Film 0.02 to 0.15 mm thick and up to 1300 mm wide runs at up to 400 m/min between two rollers, which hold it back or pull it on with up to 200 N. One is a driven, chromed steel roller of 100 mm. The other turns freely; please design its soft surface.

It sits on a steel core, 89 mm in diameter and 1380 mm long. When the rollers touch, their axes are 102.5 mm apart. They are pressed together with up to 1414 N: two cylinders that pull with 990 N each on 80 mm levers, against 112 mm arms.

The film brings a layer of air with it. That air must get away, or the film floats and slips. Mineral grease and oil are used on the machine and will get on the surface. Forty machines a year, one piece each.

The surface must grip film, let air out and withstand mineral oil. NBR does the last of these well. It is cured on the core as a plain sleeve, then turned true and grooved.

The distance between the axes fixes the outside at 2 × (102.5 − 50) = 105 mm, so the rubber is 8 mm thick. It covers the full 1380 mm of the core, 40 mm more than the widest web on each side.

There are 85 grooves round it, 1.5 mm wide and 1 mm deep, at a pitch of 16 mm. They give the air a way out from under the film. They take only 1.5 / 16 = 9% of the face, and 7 mm of rubber remains beneath them.

At full pressure, a pull of 200 N needs a friction of 200 / 1414 = 0.14 at the driven roller.

CAD program (FreeCAD, mm):

```python
"""Nip cover."""

import FreeCAD as App
import Part
from FreeCAD import Vector


def row_of(count, pitch):
    return [(k - (count - 1) / 2) * pitch for k in range(count)]


def about(size):
    return -size / 2, size / 2


IDLER_D = 89
ROLLER_FACE = 1380  # length of the core and of its cover
NIP_D = 105
NIP_GROOVES, NIP_GROOVE = row_of(85, 16), (1.5, 1)


def turned(profile):
    """A closed profile of (diameter, z), revolved about z."""
    points = [Vector(d / 2, 0, z) for d, z in profile]
    section = Part.Face(Part.makePolygon(points + points[:1]))
    return section.revolve(Vector(0, 0, 0), Vector(0, 0, 1), 360)


def tube(d, inside, span, grooves, groove):
    width, root = groove[0], d - 2 * groove[1]
    cuts = [point for z in grooves for point in ((d, z - width / 2), (root, z - width / 2), (root, z + width / 2), (d, z + width / 2))]
    return turned([(inside, span[0]), (d, span[0]), *cuts, (d, span[1]), (inside, span[1])])


def make_nip_cover():
    return tube(NIP_D, IDLER_D, about(ROLLER_FACE), NIP_GROOVES, NIP_GROOVE)  # the grooves let the air out from under the web


result = make_nip_cover()
Part.show(result)
```
